This part holds a nylon propeller on its stud and forms the highest point of the rotor. Heights are from the top of the propeller's hub.

- The stud is M5 x 0.8, right-hand. It stands 5.5 mm high, or 7 mm with a thinner spare propeller, and rises another 0.3 mm on tightening. The last 0.5 mm at its tip is chamfered.
- The hub's top is 11.9 mm across, with a 5.1 mm bore and three sunk arrows of 2.4 mm² each under the nut's foot.
- Students tighten it to 0.5 N m with a 2 mm pin, between blades and without a spanner.
- The storage tray leaves 23 mm of height.
- It turns at up to 11,500 rpm, so it must be balanced, and it should have no sharp edges or corners.
- Make 4,000 a year.

Balance at 11,500 rpm asks for a round part, so the nut is turned from aluminium 6061-T6, tapped and cross-drilled.

Its flat foot is 10.4 mm across inside the edge chamfer, nearly as wide as the hub. The 500 N of clamp load then presses on the nylon at about 9 MPa. Above a 3 mm straight skirt the flank curves in to a 2 mm nose radius, 12.5 mm up, with no corner to catch a hand.

The M5 thread is cut 8.5 mm deep in a hole drilled to 9.8 mm. A bottoming tap leaves 6.9 mm of it full, enough for the stud at either hub thickness.

The 2 mm pin hole goes right through at 9.7 mm. It lies above the thread and clears the stud's tip by 1.4 mm in the worst case. Passing through the axis, it leaves the nut balanced. Where the hole meets the sloping flank, a plain mouth would have an upper lip of about 49°, just where students put their fingers. Both mouths are therefore chamfered by 0.3 mm all round, which leaves no edge there sharper than about 115°.

CAD program (FreeCAD, mm):

```python
"""Spinner nut CCW."""

import math
import FreeCAD as App
import Part
from FreeCAD import Vector

M5 = 5
M5_CORE = 4.2
ADAPTER_D = 11
NUT_H, NUT_SKIRT, NUT_NOSE_R = 12.5, 3, 2
NUT_THREAD, NUT_DRILLED = 8.5, 9.8
TOMMY_D, TOMMY_Z = 2, 9.7
EDGE = 0.3  # chamfer of turned edges and of the pin hole's mouths
DRILL_POINT = 140


def point_depth(d):
    """How far a drill's point reaches past its full diameter."""
    return d / 2 / math.tan(math.radians(DRILL_POINT / 2))


def ogive():
    """The spinner's flank: its radius, and the point (r, z) where it runs into the nose."""
    across, along = ADAPTER_D / 2 - NUT_NOSE_R, NUT_H - NUT_NOSE_R - NUT_SKIRT
    between = (across ** 2 + along ** 2) / (2 * across)
    rise = along / between
    return between + NUT_NOSE_R, (NUT_NOSE_R * math.sqrt(1 - rise ** 2), NUT_H - NUT_NOSE_R + NUT_NOSE_R * rise)


def radius_arc(start, end, radius):
    """An arc in the XZ plane that bulges to the right on its way from start to end."""
    chord = end - start
    sagitta = radius - math.sqrt(radius ** 2 - (chord.Length / 2) ** 2)
    outward = Vector(chord.z, 0, -chord.x) * (sagitta / chord.Length)
    return Part.Arc(start, (start + end) * 0.5 + outward, end).toShape()


r, (flank, blend) = ADAPTER_D / 2, ogive()
points = [(0, NUT_H), (0, NUT_DRILLED + point_depth(M5_CORE)), (M5_CORE / 2, NUT_DRILLED), (M5_CORE / 2, NUT_THREAD),
          (M5 / 2, NUT_THREAD), (M5 / 2, EDGE), (M5 / 2 + EDGE, 0), (r - EDGE, 0), (r, EDGE), (r, NUT_SKIRT)]
outline = Part.makePolygon([Vector(x, 0, z) for x, z in points])
skirt_top, nose_start, tip = Vector(r, 0, NUT_SKIRT), Vector(blend[0], 0, blend[1]), Vector(0, 0, NUT_H)
profile = Part.Wire(outline.Edges + [radius_arc(skirt_top, nose_start, flank),
                                     radius_arc(nose_start, tip, NUT_NOSE_R)])
nut = Part.Face(profile).revolve(Vector(0, 0, 0), Vector(0, 0, 1), 360)

nut = nut.cut(Part.makeCylinder(TOMMY_D / 2, ADAPTER_D, Vector(0, -ADAPTER_D / 2, TOMMY_Z), Vector(0, 1, 0)))
flank_face = [f for f in nut.Faces if isinstance(f.Surface, Part.SurfaceOfRevolution)][0]
mouths = [e for e in flank_face.Edges if not isinstance(e.Curve, Part.Circle)]  # all but the pin hole's mouths are circles
nut = nut.makeChamfer(EDGE, mouths)

result = nut
Part.show(result)
```
